- Goes on a robot's flange first; a gripper is then screwed to it from below.
- Datum: the common axis, and the gripper's seat at z = 0, with z toward the robot.
- Robot: ISO 9409-1-31.5-4-M5, with four M5 threads on a 31.5 mm circle, a 5 mm pin between two of them, and a 20 mm centring recess.
- Gripper: four posts at x, y = ±17. An M4 screw comes through each and ends at z = 9 when tight. While loose, the screws stand up to 3 mm proud. Two diagonal posts carry 6 mm centring sleeves that stand 2.3 mm out.
- The gripper's cover surrounds this part with a 64 mm recess and rises to z = 8.5. It must not touch the robot.
- Load: gripper and workpiece, about 3 N m with safety 2. It also carries the earth connection.
- 1,500 a year.

The cover rises to 8.5 mm, so the disc is 10 mm thick and holds the robot's face 1.5 mm clear of it. Its 63 mm diameter leaves 0.5 mm round the edge. A 20 mm spigot, 2 mm high, centres it on the robot.

The M5 heads must not meet the gripper, so they sink into 5.5 mm counterbores, with 4.5 mm of metal left under them. The M4 threads begin 3.1 mm deep, behind 6 mm reamed seats. Two seats take the sleeves. The other two are there because loose screws stand 3 mm proud and would otherwise hold the gripper off. About 5.9 mm of thread remains in use, 1.5 diameters. The load is small: 3 N m over 34 mm and two screws is 44 N each.

6061-T6 is light and conducts, and it stays bare for the earth path. The disc is round, so it is turned from a sawn slug, with its 12 mm bore, then drilled from below in one set-up to keep both hole patterns true to each other.

The model, in CadQuery:

```python
"""Adapter. ISO 9409-1-31.5-4-M5 on top; its four M5 screws and its pin go in with the robot and are not drawn"""

import math
import cadquery as cq

LEAD_IN = 0.3
MOUNT_AT = 17
SLEEVE, SLEEVE_SEAT, REAMER_RUN = (6, 4.2, 4.8), 2.5, 0.6
ADAPTER_D, ADAPTER_T, ADAPTER_BORE = 63, 10, 12
ROBOT_PCD, ROBOT_PIN_D, ROBOT_SPIGOT, ROBOT_HEAD = 31.5, 5, (20, 2), (9.5, 5.5)  # ISO 9409-1-31.5-4-M5
CLEARANCE = {2: 2.4, 2.5: 2.9, 3: 3.4, 4: 4.5, 5: 5.5}
SIDES = (-1, 1)
MOUNTS = [(sx * MOUNT_AT, sy * MOUNT_AT) for sx in SIDES for sy in SIDES]
ROBOT_SCREWS = [(ROBOT_PCD / 2 * x, ROBOT_PCD / 2 * y) for x, y in ((1, 0), (0, 1), (-1, 0), (0, -1))]
ROBOT_PIN = (ROBOT_PCD / 2 / math.sqrt(2), -ROBOT_PCD / 2 / math.sqrt(2))

r, bore, spigot, top = ADAPTER_D / 2, ADAPTER_BORE / 2, ROBOT_SPIGOT[0] / 2 - 0.01, ADAPTER_T + ROBOT_SPIGOT[1]
above = cq.Workplane("XY", origin=(0, 0, top))
under = cq.Workplane(cq.Plane(origin=(0, 0, 0), xDir=(1, 0, 0), normal=(0, 0, -1)))

adapter = (
    cq.Workplane("XZ")
    .polyline([
        (bore, 0), (r - 0.5, 0), (r, 0.5), (r, ADAPTER_T - 0.5), (r - 0.5, ADAPTER_T),
        (spigot, ADAPTER_T), (spigot, top - 0.5), (spigot - 0.5, top), (bore, top),
    ])
    .close()
    .revolve(360, (0, 0, 0), (0, 1, 0))
)
adapter = adapter.copyWorkplane(under).pushPoints(ROBOT_SCREWS).cboreHole(CLEARANCE[5], *ROBOT_HEAD)
adapter = adapter.copyWorkplane(above).pushPoints([ROBOT_PIN]).hole(ROBOT_PIN_D)
adapter = (
    adapter.copyWorkplane(under)
    .pushPoints(MOUNTS)
    .hole(4)  # M4; all four begin behind a sleeve's seat, so that the loose screws let the gripper sit home
    .pushPoints(MOUNTS)
    .cskHole(SLEEVE[0], SLEEVE[0] + 2 * LEAD_IN, 90, SLEEVE_SEAT)
    .pushPoints(MOUNTS)
    .hole(SLEEVE[0] - 0.2, SLEEVE_SEAT + REAMER_RUN)
)

result = adapter
```
